The mattress of a hospital cot lies on a welded wire mesh. This piece closes the mesh at each end, so that no wire ends stick out where hands or bedding can catch.

Positions are from the middle of the platform, x lengthwise and y across:

- eleven lengthwise wires, 5 mm thick, at 53 mm pitch, end at x = 626. The piece lies on top of them and is welded to each;
- a cross rail supports those wires from below between x = 595 and 631;
- the last straight cross wire is at x = 576;
- the two side rails have their inner faces at y = ±287 and end at x = 631; the piece is welded to both.

It takes about 60 N from the mattress, spread along it. Two per cot, 1200 a year.

Since the piece lies over the supported ends of the lengthwise wires, it hardly bends, and the shape is set by safe edges and good welds. I bend it from one length of 6 mm S355 wire.

The straight part has its axis at x = 624, so the wire reaches 627 and covers all eleven cut ends at 626. The opening to the last cross wire is 42 mm.

At each corner the wire turns back along the side rail on a 16 mm radius. That leaves no corner to catch bedding, and the straight part still runs to y = ±268, just past the outermost lengthwise wires, whose outer edges are at ±267.5. On a 32 mm radius the bend would begin too soon, and the ends of these two wires would stick out up to 2.6 mm beyond it, where a hand or a sheet can catch. A straight leg of 28 mm follows, with its axis at y = ±284, so that it lies against the rail's face and can be welded along its side. It ends 1 mm short of the last cross wire, which shields its own cut end. A wire that merely butted against the rail would have only its end to weld.

The finished mesh is welded into the platform and powder coated.

CAD program (FreeCAD, mm):

```python
"""End wire. Rounds off the end of the mesh.

x = 0 is the axis of the straight part, which lies 624 from the middle of the platform; z = 0 is the wire's axis.
"""

import math

import FreeCAD as App
import Part
from FreeCAD import Vector

POST_Y = 297
LONG_W = 20
INNER_HALF = POST_Y - LONG_W / 2
CROSS_D = 6
END_WIRE_R = 16  # keeps the straight part over the outermost lengthwise wires
END_WIRE_LEG = 28  # ends 1 mm short of the last cross wire

x, y = -END_WIRE_R - END_WIRE_LEG, INNER_HALF - CROSS_D / 2
bend = END_WIRE_R * (1 - math.sqrt(0.5))  # from the corner to the middle of the arc, in x and y

p1 = Vector(x, -y, 0)
p2 = Vector(-END_WIRE_R, -y, 0)
p3 = Vector(0, -y + END_WIRE_R, 0)
p4 = Vector(0, y - END_WIRE_R, 0)
p5 = Vector(-END_WIRE_R, y, 0)
p6 = Vector(x, y, 0)
path = Part.Wire([
    Part.LineSegment(p1, p2).toShape(),
    Part.Arc(p2, Vector(-bend, -y + bend, 0), p3).toShape(),
    Part.LineSegment(p3, p4).toShape(),
    Part.Arc(p4, Vector(-bend, y - bend, 0), p5).toShape(),
    Part.LineSegment(p5, p6).toShape(),
])

profile = Part.Wire([Part.Circle(p1, Vector(1, 0, 0), CROSS_D / 2).toShape()])
result = path.makePipeShell([profile], True, False)
Part.show(result)
```
